Design the cover of a disposable culture dish; 20 million a year.
- Datum: the dish's rim plane and axis. The rim is flat, 88 mm outside and 0.8 mm wide; the wall below it tapers in by 3°. The bench is 14 mm below the rim.
- Standard: 89 to 91 mm inside, at most 92.5 mm outside, 6 to 10.5 mm high.
- Cover at least 5 mm of wall; stay at least 7 mm above the bench.
- Leave 50 to 100 mm² of air opening at any rotation or sideways shift, without rocking.
- The next dish stands on top on a foot ring 86.5 mm outside, 0.7 mm wide and 0.6 mm high. Keep it within 1 mm of centre. It brings 7 N.
- Upside down, its viewing face must not rub or cling.
- Clear over the middle 65 mm.
- Lifts with less than 0.1 N; -20 to 60 °C; used once.

Three ribs, 0.25 mm high and 120° apart, rest on the rim without rocking and leave about 55 mm² open with the lid pushed fully to one side. The lid can shift 0.87 mm, which brings the rim's inner edge to 42.3 mm radius; the rib crests start at 42.0 mm, so they still bear fully.

At 7.5 mm high, the lid covers 5.85 mm of wall and ends 8.15 mm above the bench.

Outside, a ridge 0.6 mm high and 87.9 mm inside at its root surrounds the next dish's foot with 0.7 mm of play a side. It also keeps the panel off the bench when the lid is upside down, and five 12 mm gaps let air under.

Crystal polystyrene is clear, and injection moulding forms ribs and ridge in one shot. With 0.8 mm walls the lid weighs 7.1 g, so it lifts with 0.07 N. The gate lies at 40.5 mm radius, outside the view, in a shallow dimple.

CAD program (CadQuery, mm):

```python
"""Lid, drawn upside down about the dish's axis: z = 0 is the ridge's crest, and the dish's rim plane is z = 1.65."""

from math import radians, tan
import cadquery as cq

WALL = 0.8  # also the thickness of floor and panel
DRAFT = 3
SLOPE = tan(radians(DRAFT))
RIB_DRAFT = 10  # on gaps, ribs, dimple and the ring's inner face; its outer face has DRAFT
CORNER_R, ROOT_R = 0.4, 0.2  # inside corners, and roots and edges of ring and ribs
RING_W, RING_H, GAPS, GAP_W = 0.7, 0.6, 5, 12  # foot and stacking ridge, and the air gaps that break them
DIMPLE_D, PAD_D = 2, 4  # the gate lies in a dimple beside one gap; a pad inside keeps the wall's thickness there
DIMPLE_DEPTH = 0.15  # sinks the gate's scar below the face
BASE_D, BASE_H = 88, 14
FOOT_R = BASE_D / 2 - BASE_H * SLOPE  # outside: the wall runs on as the foot
LID_D, LID_H = 92, 7.5
LID_GATE_R = 40.5
STACK_PLAY = 0.7  # a side, between the ridge and the foot of the dish above
RIDGE_R = FOOT_R + STACK_PLAY + RING_H * tan(radians(RIB_DRAFT)) + RING_W  # outside
VENTS, VENT_R, VENT_W = 3, 42, 0.7  # ribs from this radius out to the skirt
VENT_H = 0.25  # the slit that they leave between rim and panel
VENT_ANGLE = 3 * 360 / GAPS  # the first rib lies in line with a gap


def tray(diameter, height, ring_r, gate_r):
    """A shallow tray, open side up, that stands on a broken ring and is gated near the floor's edge."""
    rim_r, floor_z = diameter / 2, RING_H + WALL
    heel = (rim_r - (height - RING_H) * SLOPE, RING_H)
    corner = (rim_r - WALL - (height - floor_z) * SLOPE, floor_z)
    root = (ring_r - RING_W - RING_H * tan(radians(RIB_DRAFT)), RING_H)
    ring_edge, ring_root = (ring_r, 0), (ring_r + RING_H * SLOPE, RING_H)
    section = cq.Sketch().polygon(
        [
            (0, RING_H),
            root,
            (ring_r - RING_W, 0),  # ring
            ring_edge,
            ring_root,
            heel,
            (rim_r, height),
            (rim_r - WALL, height),
            corner,
            (0, floor_z),
            (0, RING_H),
        ]
    )
    for point, radius in (
        (corner, CORNER_R),
        (root, ROOT_R),
        (ring_root, ROOT_R),
        (heel, ROOT_R),
        (ring_edge, ROOT_R),
    ):
        section = section.reset().vertices(cq.selectors.NearestToPointSelector(point)).fillet(radius)
    part = cq.Workplane("XZ").placeSketch(section.reset()).revolve(360, (0, 0), (0, 1))

    gap = cq.Sketch().trapezoid(GAP_W, RING_H, 90 - RIB_DRAFT).vertices(">Y").fillet(CORNER_R).reset()
    gap = cq.Workplane("YZ", origin=(0, 0, RING_H / 2)).placeSketch(gap).extrude(rim_r)
    for k in range(GAPS):  # air gaps
        part = part.cut(gap.rotate((0, 0, 0), (0, 0, 1), k * 360 / GAPS))

    # pad opposite the gate
    pad = cq.Solid.makeCone(PAD_D / 2, DIMPLE_D / 2, DIMPLE_DEPTH, pnt=cq.Vector(gate_r, 0, floor_z))
    dimple = (  # gate dimple
        cq.Workplane("XY", origin=(gate_r, 0, RING_H))
        .circle(DIMPLE_D / 2)
        .extrude(DIMPLE_DEPTH, taper=RIB_DRAFT)
        .faces(">Z")
        .edges()
        .fillet(DIMPLE_DEPTH)
    )
    return part.union(cq.Workplane(obj=pad)).cut(dimple)


vent_l = LID_D / 2 - WALL - VENT_R  # its outer end is buried in the skirt
panel_z = RING_H + WALL
vent_ribs = (
    cq.Workplane("XY", origin=(0, 0, panel_z))
    .polarArray(VENT_R + vent_l / 2, VENT_ANGLE, 360, VENTS)
    .rect(vent_l, VENT_W)
    .extrude(VENT_H, taper=RIB_DRAFT)
)
lid = (
    tray(LID_D, LID_H, RIDGE_R, LID_GATE_R)
    .union(vent_ribs)
    .edges()
    .filter(lambda edge: edge.geomType() == "LINE" and abs(edge.Center().z - panel_z) < 1e-5)
    .fillet(ROOT_R)
)

result = lid
```
